- Needed: 200 a year, two per model crane.
- Job: join a vertical hydraulic leg to the end of a sliding stabilizer beam, and link that beam to the rod that moves it.
- Datum: the leg's axis, at the beam's mid-height; x points into the beam.
- Beam: end face at x 8, outside 11 x 20 mm, wall 0.6 mm. It slides in a tube 13 x 22 mm outside. A 2 mm hole in each side, at x 10.5 and 4 mm below the datum, lets a punch in once the beam is run out a little.
- Leg: 10 mm diameter with a 0.3 mm chamfer at its upper shoulder, fitted from below and removable. A hole in its side, 2.7 mm wide, 2 mm deep and 6 mm above the datum, faces -y and takes the tip of an M2.5 screw. Its top has a 5.9 mm spigot, 1.5 mm long, with an oil port that must stay reachable from above.
- Rod: 3 mm diameter, along the beam, 4 mm below the datum. Its tip reaches x 8.5 and has a 1.5 mm cross hole at x 10.5, along y. It pushes 68 N and pulls 51 N, and must be released from outside.
- Leg load: up to 121 N upward.
- Indoors, with oil about.

The leg's thrust should go straight into metal, not into a fastener. So the 10.1 mm seat is blind at the top, under a 1.5 mm roof with a 6 mm hole for the leg's spigot and port. The ring round that hole, less the leg's chamfer, bears 121 N on about 41 mm², or 2.9 MPa.

A screw only keeps the leg from dropping out. The block is 1 mm proud on that side, which gives its M2.5 thread 2.45 mm of wall instead of 1.45.

Toward the beam, a spigot of 9.7 x 18.7 mm and 5 mm length fits inside with a solder gap. Its height resists the leg's moment of 121 x 8, about 1 N m. The rod enters a 3.3 mm hole in the spigot's end, and a 1.5 mm cross hole takes a spring pin that can be punched out.

Free-cutting brass suits the milling and the solder. Body and spigot are one piece, so the blank is sawn from flat bar at least 21 mm long; the body keeps 16 mm of that and is 20 mm high.

The model, in build123d:

```python
"""Leg bracket. On the leg's axis, at the height of the beam's middle."""

from collections import namedtuple
from build123d import *

SEAM = 0.1
BEAM_W = 13
SLIDER_W = 11
SLIDER_H = 20
SLIDER_WALL = 0.6
BEAM_RAM_Z = -4  # below the tube's middle
BRACKET_L, BRACKET_PROUD, BRACKET_SPIGOT, BRACKET_ROOF, BRACKET_EYE, BRACKET_SCREW_Z = 16, 1, 5, 1.5, 6, 6
ROD_PIN = 1.5
ROD_PIN_AT = 2.5
ROD_TIP = 4.5
Ram = namedtuple("Ram", "bore tube rod gland stud ring cord length nose")
SMALL = Ram(6, 7.5, 3, 9, 2, 4.2, 1, 7, 5)
JACK = Ram(8, 10, 4, 12, 3, 6.2, 1, 8.5, 0)
UP, DOWN = (Align.CENTER, Align.CENTER, Align.MIN), (Align.CENTER, Align.CENTER, Align.MAX)


def facing(point, way):
    """A place whose +Z points that way."""
    return Location(Plane(point, z_dir=way))


spigot = (SLIDER_W - 2 * SLIDER_WALL - SEAM, SLIDER_H - 2 * SLIDER_WALL - SEAM)
with BuildPart() as bracket:
    with BuildSketch(Plane.YZ):
        with Locations((-BRACKET_PROUD / 2, 0)):
            RectangleRounded(BEAM_W + BRACKET_PROUD, SLIDER_H, 1)
    extrude(amount=BRACKET_L / 2, both=True)
    with BuildSketch(Plane.YZ.offset(BRACKET_L / 2)):
        RectangleRounded(*spigot, 1)
    extrude(amount=BRACKET_SPIGOT)
    with Locations((0, 0, SLIDER_H / 2 - BRACKET_ROOF)):
        Cylinder(JACK.tube / 2 + 0.05, SLIDER_H, align=DOWN, mode=Mode.SUBTRACT)
    Hole(BRACKET_EYE / 2)
    with Locations(facing((BRACKET_L / 2 + BRACKET_SPIGOT, 0, BEAM_RAM_Z), (1, 0, 0))):
        Hole(SMALL.rod / 2 + 0.15, ROD_TIP + 0.5)
    with Locations(facing((BRACKET_L / 2 + BRACKET_SPIGOT - ROD_PIN_AT, 0, BEAM_RAM_Z), (0, 1, 0))):
        Hole(ROD_PIN / 2)
    with Locations(facing((0, 0, BRACKET_SCREW_Z), (0, -1, 0))):
        Cylinder(2.5 / 2, BEAM_W, align=UP, mode=Mode.SUBTRACT)

result = bracket.part
```
